A screw feeder stands beside an operator, and its removable steel side cover rings with the machinery inside. We need a sound-absorbing lining for that cover.

1. Datum: the cover's lower front corner, on its flat inside face. The cover is 331 mm wide and 366 mm high.
2. It closes an opening 333 mm wide, and the lining must pass through with it.
3. The cover lies on two frame rails, which cross it at heights of 2 to 22 mm and 347 to 367 mm. The lining must keep clear of both.
4. Screw heads on an electrical box stand 20 mm behind the cover's inside face.
5. It stays on the cover when the cover is taken off for service.
6. Dry indoor air, constant light vibration.
7. 150 a year.

The depth settles this part. There are 20 mm between the cover and the screw heads behind it, so I use 15 mm of foam and leave about 5 mm for bulging and a cover put on askew.

Between the rails 325 mm of height is free. The lining is 305 mm high, which leaves 10 mm at each rail, so it can't get trapped and hold the cover off its seat. It is 317 mm wide, 8 mm less than the opening on each side, and goes in without rubbing on the sheet edges.

Self-adhesive foam sheet needs no holes or clips in the cover, and it comes away with it. The outline is a plain rectangle, cut from sheet. Its corners have a 5 mm radius, as a sharp foam corner is the first place to peel.

The part in OpenSCAD (millimetres):

```openscad
// Cover lining. Its glued face is y = 0 and its lower edge z = 0; x runs toward the cover's front edge.
// The datum, the cover's lower front corner, lies at x = 134, y = 0, z = -32.

$fn = 96;

SIDE_COVER_Y = [-135, 198];
LINING_T = 15;
LINING_H = 305;
LINING_GAP = 8;

module rounded(u0, u1, v0, v1, radius) {
    translate([u0, v0])
        offset(r = radius)
            offset(delta = -radius)
                square([u1 - u0, v1 - v0]);
}

module lining(x0, x1, height = LINING_H) {
    translate([0, LINING_T, 0])
        rotate([90, 0, 0])
            linear_extrude(LINING_T)
                rounded(x0, x1, 0, height, 5);
}

lining(LINING_GAP - SIDE_COVER_Y[1], -LINING_GAP - SIDE_COVER_Y[0]);
```
